A servo folds one side of a chair frame by an endless round cord. This pulley sits on the servo's disc horn.

Datum: servo axis, Z outward from the horn's underside.

- Horn: 20 mm across and 3.5 mm thick, with M3 threads at (±7, 0); its shaft end, 5.4 mm across, stands 2 mm above it
- A fixed plate lies 1.5 mm below Z 0
- Cord: 4 mm polyurethane, its centre at Z 4
- Driven wheel: 24 mm radius to the cord's centre
- The frame turns 164 degrees; the servo has 270
- Up to 1.4 N m at the driven wheel, beyond which the cord should slip and spare the servo
- Four needed each year

Travel sets the size. With the cord at 16 mm radius the servo turns 164 × 24/16 = 246 degrees, inside its 270. At 14 mm it would need 281. A larger pulley would only raise the servo's load.

The cord pulls with 1.4/0.024 = 58 N, which is 0.93 N m at the servo. Two M3 screws, 7 mm from the axis, take 67 N each, so printed PA12 will do.

The groove is a vee of 40 degrees. It wedges the cord and raises its grip about 1/sin 20° = 2.9 times over a flat rim, while still letting it slip.

A recess 3.5 mm deep drops the pulley over the horn and centres it, which puts the groove at the cord's plane. A 6 mm bore clears the shaft end. Four 4 mm holes pierce the web.

CAD program (CadQuery, mm):

```python
"""Servo pulley."""

import math
import cadquery as cq

CLEAR = {3: 3.4, 3.5: 3.9, 4: 4.5, 5: 5.5, 10: 10.5}
CORD_D = 4
CORD_PULLEY = 16
GROOVE_ANGLE = 40
HORN_SCREWS = [(-7, 0), (7, 0)]


def cord_groove(r, z):
    """A vee that wedges the cord."""
    half = math.radians(GROOVE_ANGLE / 2)
    flank = [(r + up, CORD_D / 2 / math.cos(half) + up * math.tan(half)) for up in (-0.65 * CORD_D, CORD_D / 2)]
    profile = [*((x, z - w) for x, w in flank), *((x, z + w) for x, w in reversed(flank))]
    return cq.Workplane("XZ").polyline(profile).close().revolve(360, (0, 0), (0, 1))


def make_servo_pulley():
    groove, high = 4, 8.5
    rim = CORD_PULLEY + 1.5
    body = (
        cq.Workplane("XZ")
        .moveTo(10.2, 0)
        .lineTo(rim, 0)
        .lineTo(rim, high - 1)
        .tangentArcPoint((rim - 1, high), relative=False)
        .lineTo(3, high)
        .lineTo(3, 3.5)
        .lineTo(10.2, 3.5)
        .close()
        .revolve(360, (0, 0), (0, 1))
    )
    horn_holes = cq.Workplane("XY").pushPoints(HORN_SCREWS).circle(CLEAR[3] / 2).extrude(high)
    # four of six places on a 17 mm circle
    ring_holes = (
        cq.Workplane("XY")
        .rarray(17 * math.cos(math.radians(60)), 17 * math.sin(math.radians(60)), 2, 2)
        .circle(4 / 2)
        .extrude(high)
    )
    return body.cut(cord_groove(CORD_PULLEY, groove)).cut(horn_holes).cut(ring_holes)


result = make_servo_pulley()
```
